This outlet turns a motor's signal leads from a slot in the cover's side into a cable that runs forward. It must be tight to IP65 in oil mist.

Take u across, v back and h out from the cover's flat seat, with the cable's axis at u 0, h 8, and v 0 where the cable gland's collar rests. The gland is bought: M10 x 1, thread 6 long, 13 across outside, pointing forward. Its cable is 6 thick.

The slot, 10 x 7, is centred at u 10.3, v 10.3. M2 threads in the seat, 3.7 deep, are at (u, v) 19.15, 2.6; 19.15, 14.4; and -1.15, 14.4. A rubber plate, 1.7 thick, lies between and should be squeezed to 1.3. Another outlet fills the space in front from u 6.8 on, up to 3 mm from v 0. Keep below h 16.7. We build 60,000 a year.

A hollow box with a threaded nose is a moulding; I use PA6-GF30 V0, stiff enough to press on rubber between three small screws. Most walls are 1.8, and the top is at h 14.7.

The gland's hole is formed by a slide, 9 mm across and narrowing to 8.8, and the M10 x 1 thread is tapped straight into it. The slide stops 1.2 short of the barrel's end, so the wall behind stays closed. The barrel has a radius of 6.7, which leaves 1.7 round the thread.

Feet 1.3 high at the screws set the rubber's squeeze, whatever the torque. Two screws stand on a low ear, 5 wide, and the third in a cut-out corner at the same height, h 7.2. An M2 x 10 then has 2.8 mm in the cover. The ear is cored between its screws, so that it does not sink.

The part in CadQuery (millimetres):

```python
"""Encoder outlet, built in the motor's frame: x = h + 39.3, y = u - 20.3, z = v + 96.5."""

import math
import cadquery as cq

BODY = 80
HALF = BODY / 2
DRAFT = 1
CLEARANCE = {2: 2.4, 2.5: 2.9, 3: 3.4, 4: 4.5}  # ISO 273 medium
SEAT_X = 39.3
CABLE_X = 47.3
OUTLET_WALL = 1.8
OUTLET_GAP = 1.3
SIGNAL_W, SIGNAL_L, SIGNAL_H, SIGNAL_Y, SIGNAL_Z = 20.5, 17, 14, -13.8, 96.5
EAR_W = 5
EAR_X = 46.5
SIGNAL_GAP = OUTLET_GAP
SIGNAL_SCREW_D = 2
SIGNAL_SCREW_IN = 2.6
SIGNAL_EDGES = (SIGNAL_Y - SIGNAL_W / 2, SIGNAL_Y + SIGNAL_W / 2 + EAR_W)
SIGNAL_SCREWS = [
    (SIGNAL_EDGES[1] - SIGNAL_SCREW_IN, SIGNAL_Z + SIGNAL_SCREW_IN),
    (SIGNAL_EDGES[1] - SIGNAL_SCREW_IN, SIGNAL_Z + SIGNAL_L - SIGNAL_SCREW_IN),
    (SIGNAL_EDGES[0] + SIGNAL_SCREW_IN, SIGNAL_Z + SIGNAL_L - SIGNAL_SCREW_IN),
]
GLAND_Y = -20.3
GLAND_THREAD = 10
GLAND_THREAD_L = 6
GLAND_PITCH, GLAND_TAP_L = 1, GLAND_THREAD_L + 2.2  # tapped straight into the cored hole


def slope(degrees):
    return math.tan(math.radians(degrees))


def across(x, y=0, z=0):
    """The plane at x, seen from outside: its first axis is y, its second z."""
    return cq.Workplane("YZ", origin=(x, y, z))


def profile(points):
    """A closed outline through points; the third number rounds that corner."""
    sketch = cq.Sketch().polygon([p[:2] for p in [*points, points[0]]])
    for u, v, radius in points:
        corner = cq.selectors.NearestToPointSelector((u, v, 0))
        sketch = sketch.reset().vertices(corner).fillet(radius)
    return sketch


def rounded_rect(width, height, radius):
    return cq.Sketch().rect(width, height).vertices().fillet(radius)


SIGNAL_RIM, SIGNAL_TOP, SIGNAL_MID = SEAT_X + SIGNAL_GAP, HALF + SIGNAL_H, (SIGNAL_Y, SIGNAL_Z + SIGNAL_L / 2)
SIGNAL_FOOT_R = 2.1
BARREL_R = 6.7
BARREL_L = 11

skin = (
    across(SIGNAL_RIM, *SIGNAL_MID)
    .placeSketch(rounded_rect(SIGNAL_W, SIGNAL_L, 2))
    .extrude(SIGNAL_TOP - SIGNAL_RIM, taper=DRAFT)
    .faces(">X")
    .edges()
    .fillet(1.5)
)

ear = (
    across(SIGNAL_RIM, SIGNAL_EDGES[1] - EAR_W, SIGNAL_MID[1])
    .placeSketch(rounded_rect(2 * EAR_W, SIGNAL_L, 2))
    .extrude(EAR_X - SIGNAL_RIM, taper=DRAFT)
)

# The snout is round about the cable, with drafted legs down to the rim
leg = BARREL_R + (CABLE_X - SIGNAL_RIM) * slope(DRAFT)
barrel = (
    cq.Workplane("XY", origin=(0, GLAND_Y, SIGNAL_Z))
    .moveTo(CABLE_X, -BARREL_R)
    .threePointArc((CABLE_X + BARREL_R, 0), (CABLE_X, BARREL_R))
    .lineTo(SIGNAL_RIM, leg)
    .lineTo(SIGNAL_RIM, -leg)
    .close()
    .extrude(BARREL_L)
)

barrel_end = (
    cq.Workplane("XZ", origin=(0, SIGNAL_EDGES[0] + 0.3, 0))
    .polyline([
        (SIGNAL_RIM, SIGNAL_Z + BARREL_L),
        (SIGNAL_TOP + 1, SIGNAL_Z + BARREL_L),
        (SIGNAL_TOP + 1, SIGNAL_Z + BARREL_L - 0.3),
    ])
    .close()
    .extrude(BARREL_R)
)

# A square in the screw's corner, rounded about the screw
screw_y, screw_z = SIGNAL_SCREWS[2]
corner_square = (
    cq.Workplane("ZY", origin=(SIGNAL_TOP, screw_y - (6 - 2.6), screw_z + (6 - 2.6)))
    .placeSketch(rounded_rect(12, 12, 2.6))
    .extrude(SIGNAL_TOP - EAR_X, taper=DRAFT)
)

skin = skin.union(ear).union(barrel).cut(barrel_end).cut(corner_square)

# The inside of the outlet, rounded under its roof
inner, outer = SIGNAL_Y + SIGNAL_W / 2 - OUTLET_WALL, SIGNAL_EDGES[0] + OUTLET_WALL
front, back = SIGNAL_Z + GLAND_THREAD_L, SIGNAL_Z + SIGNAL_L - OUTLET_WALL
corner = (screw_y + 3.7, screw_z - 3.7)
signal_room = profile([
    (inner, SIGNAL_Z + OUTLET_WALL, 1),
    (inner, back, 1),
    (corner[0], back, 1),
    (*corner, 2),
    (outer, corner[1], 1),
    (outer, front, 1),
    (GLAND_Y + BARREL_R, front, 0.6),
    (GLAND_Y + BARREL_R, SIGNAL_Z + OUTLET_WALL, 1),
])
hollow = (
    across(SIGNAL_RIM)
    .placeSketch(signal_room)
    .extrude(SIGNAL_TOP - OUTLET_WALL - SIGNAL_RIM, taper=DRAFT)
    .faces(">X")
    .edges()
    .fillet(OUTLET_WALL / 4)
)

# The ear is cored between its screws
ear_core = (
    across(SIGNAL_RIM, SIGNAL_EDGES[1] - EAR_W / 2 - 0.6, SIGNAL_MID[1])
    .placeSketch(rounded_rect(3.2, 6, 1))
    .extrude(EAR_X - OUTLET_WALL - SIGNAL_RIM, taper=DRAFT)
)

feet = across(SEAT_X).pushPoints(SIGNAL_SCREWS).circle(SIGNAL_FOOT_R).extrude(SIGNAL_GAP)
screw_holes = (
    across(SEAT_X)
    .pushPoints(SIGNAL_SCREWS)
    .circle(CLEARANCE[SIGNAL_SCREW_D] / 2)
    .extrude(EAR_X - SEAT_X)
)

gland_core_r = (GLAND_THREAD - GLAND_PITCH) / 2
gland_core = cq.Workplane(
    obj=cq.Solid.makeCone(
        gland_core_r, gland_core_r - 0.1, BARREL_L - 1.2, cq.Vector(CABLE_X, GLAND_Y, SIGNAL_Z)
    )
)
gland_thread = (
    cq.Workplane("XY", origin=(CABLE_X, GLAND_Y, SIGNAL_Z))
    .circle(GLAND_THREAD / 2)
    .extrude(GLAND_TAP_L)
)

result = (
    skin.cut(hollow)
    .cut(ear_core)
    .union(feet)
    .cut(screw_holes)
    .cut(gland_core)
    .cut(gland_thread)
)
```
